We need the upright side plate that hooks a mini excavator's grab onto its quick coupler. Two stand on a flat base plate, centres 200 mm apart; 400 a year.

Datum: top of the base plate, on the grab's rotation axis, forward positive.
- Front coupler bar, 40 mm diameter: 135 forward, 94 up. It enters from above and behind, and the plate must hang on it.
- Rear bar, 40 mm: 72 back, 97 up. It drops in from above.
- A wedge bar, 72 mm wide, lies on the plate's rear edge. That edge starts 130 back at the base and leans 7° backward; the bar's middle is 76 up the slope.
- The coupler body fills the space up to 90 mm from the centre plane. Bolt washers on the base begin at 113 mm.

Worst case: a side push on the grab pulls one plate down with 58 kN, possibly all on the front bar. Expect mud, rubble and knocks.

The front hook decides the material. If it takes all 58 kN, the pull acts about 38 mm from the middle of the hook's back, which is 34.8 mm deep and 18 mm thick. Bending and tension together would reach about 700 MPa in a straight bar, but the hook's tight curve raises this to about 980 MPa at the inside of the seat. S355 would yield; 450 HB wear plate, which yields above 1,000 MPa, holds, though with hardly any reserve at that edge. The hook bends open only at about 135 kN, when its whole back yields. The plate's hardness also suits the rubbing bars.

The shape is a flat profile, so it is laser cut, then welded warm. Both seats have a radius of 21 mm, 1 mm more than the bars, so the bars drop in despite dirt.

The plate stands in the 23 mm between coupler body and washers. With centres 200 mm apart, a 20 mm plate's inner face would lie right at the body, with no play. At 18 mm there is 1 mm of play on each side of the body, and 4 mm is left at the washers. The hook's back is deeper to make up for the thinner plate: with a back of 31.7 mm, enough at 20 mm, the inside of the seat would reach about 1,100 MPa and could yield. The model below shows one plate. The rear edge is cut straight at 7° for the wedge bar, with a round notch of 20 mm radius under the bar's middle. The foot is 265 mm long for the weld, interrupted by a 44 mm wide arch. A window opens the middle of the plate.

The part in build123d (millimetres):

```python
"""Adapter cheek. x points forward from the rotation axis and y up; the top of the base plate lies at y = 881, not at 0."""

import math
from build123d import *

HEAD_TOP = 871
BASE_T = 10
HOOK_T = 18  # at centres 200 apart, leaves the coupler body 1 mm of play a side
HOOK_SEAT, REAR_SEAT = (135, 975, -21), (-72, 978, -21)  # seats for a wedge-lock coupler, size 05
HOOK_EDGE = [(135, 940, 51), (154, 982, 38), (135, 1013, 5), (133, 1001, 4), HOOK_SEAT, (112, 992, -32), (22, 968, 52), (-45, 1001, 5), REAR_SEAT, (-99, 1000, 5)]
HOOK_FOOT, HOOK_BACK = (-130, 135), 997
HOOK_WINDOW = [(-13, 963, 5), (54, 963, 5), (29, 964, 28), (11, 964, 28)]
HOOK_ARCH, WEDGE_NOTCH = (18, 902, 22), (-137, 957, 20)
WEDGE_LEAN = 7


def polar(centre, radius, angle):
    return centre[0] + radius * math.cos(math.radians(angle)), centre[1] + radius * math.sin(math.radians(angle))


def bearing(start, end):
    return math.degrees(math.atan2(end[1] - start[1], end[0] - start[0]))


BASE_TOP = HEAD_TOP + BASE_T


def belt(*wheels):
    """The face inside a belt that runs anticlockwise round wheels (x, y, r). No r is a corner, a negative r a hollow."""
    wheels, spans = [(*wheel, 0)[:3] for wheel in wheels], []
    for start, end in zip(wheels, wheels[1:] + wheels[:1]):
        way = bearing(start, end) + math.degrees(math.asin((start[2] - end[2]) / math.dist(start[:2], end[:2])))
        spans.append((polar(start, start[2], way - 90), polar(end, end[2], way - 90), polar((0, 0), 1, way)))
    with BuildSketch() as face:
        with BuildLine():
            for (start, end, way), (after, _, _) in zip(spans, spans[1:] + spans[:1]):
                Line(start, end)
                if math.dist(end, after) > 1e-6:
                    TangentArc(end, after, tangent=way)
        make_face()
    return face.sketch


def plate(outline, thickness, holes=()):
    """A plate about z = 0, with holes given as (diameter, places)."""
    with BuildPart() as part:
        extrude(outline, amount=thickness / 2, both=True)
        for diameter, places in holes:
            with Locations(*places):
                Hole(diameter / 2)
    return part.part


def on_wedge(up, out=0.0):
    """A point measured up the adapter cheek's sloping back, and out from it."""
    return polar(polar((HOOK_FOOT[0], BASE_TOP), up, 90 + WEDGE_LEAN), out, 180 + WEDGE_LEAN)


with BuildSketch() as outline:
    add(belt(on_wedge(0), (HOOK_FOOT[1], BASE_TOP), *HOOK_EDGE, on_wedge(HOOK_BACK - BASE_TOP)))
    add(belt(*HOOK_WINDOW), mode=Mode.SUBTRACT)
    with Locations((HOOK_ARCH[0], BASE_TOP)):
        SlotCenterToCenter(2 * (HOOK_ARCH[1] - BASE_TOP), 2 * HOOK_ARCH[2], rotation=90, mode=Mode.SUBTRACT)
    with Locations(WEDGE_NOTCH[:2]):
        Circle(WEDGE_NOTCH[2], mode=Mode.SUBTRACT)

result = plate(outline.sketch, HOOK_T)
```
